Below a robot's polished collar the neck's turning joint would show, and a fixed cover has to hide it down to at least 55 mm under the collar's top face, which is the datum. The collar is 95 mm across, ends 18 mm below the datum and turns 60° each way just above the cover; the chest shell surrounds the cover with an opening 95 mm across, round but for its flanks, which run straight back from the neck's axis for about 21 mm. Two flat frame plates stand inside, with outer faces 34.5 mm to the left and right of the neck's axis and an M3 thread in each, 52 mm below the datum, and a cable passes in front up to 39 mm from the axis; the cover bears no load but a touch, and two are needed a year.

With two a year and no load, a printed nylon ring is enough, filled and painted black so that it recedes under the collar.

It is 92 mm outside, which leaves at least 1.5 mm in the shell's opening, and about 6 mm at the rear ends of the straight flanks, and 87 mm inside, well clear of the cable. The 2.5 mm wall is stiff enough for a closed ring. It starts 19 mm below the datum, so the collar turns 1 mm above it without rubbing, and runs down to 59 mm.

The frame plates are flat and lie well inside the ring. Two 10 mm bosses therefore bridge the gap and rest on them. Each has a sunk hole for an M3 screw, whose head ends inside the ring's outline, so the ring still slips into the opening. Printed in one piece, bosses and wall need no bonding.

CAD program (build123d, mm):

```python
"""Neck ring."""

from build123d import *

SPAR_X = 28.5
COLLAR_D = 95
COLLAR_H = 18
CLEAR = {2: 2.4, 2.5: 2.9, 3: 3.4, 4: 4.5, 5: 5.5, 6: 6.6, 8: 9}
SINK_D = {2: 4.4, 2.5: 5, 3: 6, 4: 8, 5: 10, 6: 11, 8: 15}
X = Vector(1, 0, 0)
DOWN = (Align.CENTER, Align.CENTER, Align.MAX)
CUT = Mode.SUBTRACT


def facing(way, *points):
    """Places of holes or screws whose mouths look that way."""
    return [Location(Plane(p, z_dir=way)) for p in points]


def bore(places, d, depth, lead=0.0):
    with Locations(*places):
        Cylinder(d / 2, depth, align=DOWN, mode=CUT)
        if lead:
            Cone(d / 2, d / 2 + lead, lead, align=DOWN, mode=CUT)


def clear(places, m, thickness, sunk=0.0):
    bore(places, CLEAR[m], thickness)
    if sunk:
        bore(places, SINK_D[m], sunk)


def turned(*corners, on=Location(), mode=Mode.ADD):
    """A profile of radius and height revolved about z; a third number chamfers that corner."""
    points = []
    for before, c, after in zip(corners[-1:] + corners, corners, corners[1:] + corners[:1]):
        here = Vector(*c[:2])
        points += [here + (Vector(*n[:2]) - here).normalized() * c[2] for n in (before, after)] if len(c) > 2 else [here]
    add(on * Solid.revolve(Face(Wire.make_polygon([(p.X, 0, p.Y) for p in points])), 360, Axis.Z), mode=mode)


def tube(inside, outside, z0, z1, mode=Mode.ADD):
    turned((inside / 2, z0), (outside / 2, z0), (outside / 2, z1), (inside / 2, z1), mode=mode)


NECK_CHEEK_T = 6


def ring_screws(side, x):
    return facing(side * X, (side * x, 0, -52))


r, outside = COLLAR_D / 2 - 1.5, SPAR_X + NECK_CHEEK_T
with BuildPart() as ring:
    tube(2 * r - 5, 2 * r, -59, -COLLAR_H - 1)
    for side in (1, -1):
        with Locations(*ring_screws(side, r - 1)):
            Cylinder(5, r - 1 - outside, align=DOWN)
        clear(ring_screws(side, r + 1), 3, r + 1 - outside, r - 6 - outside)

result = ring.part
```
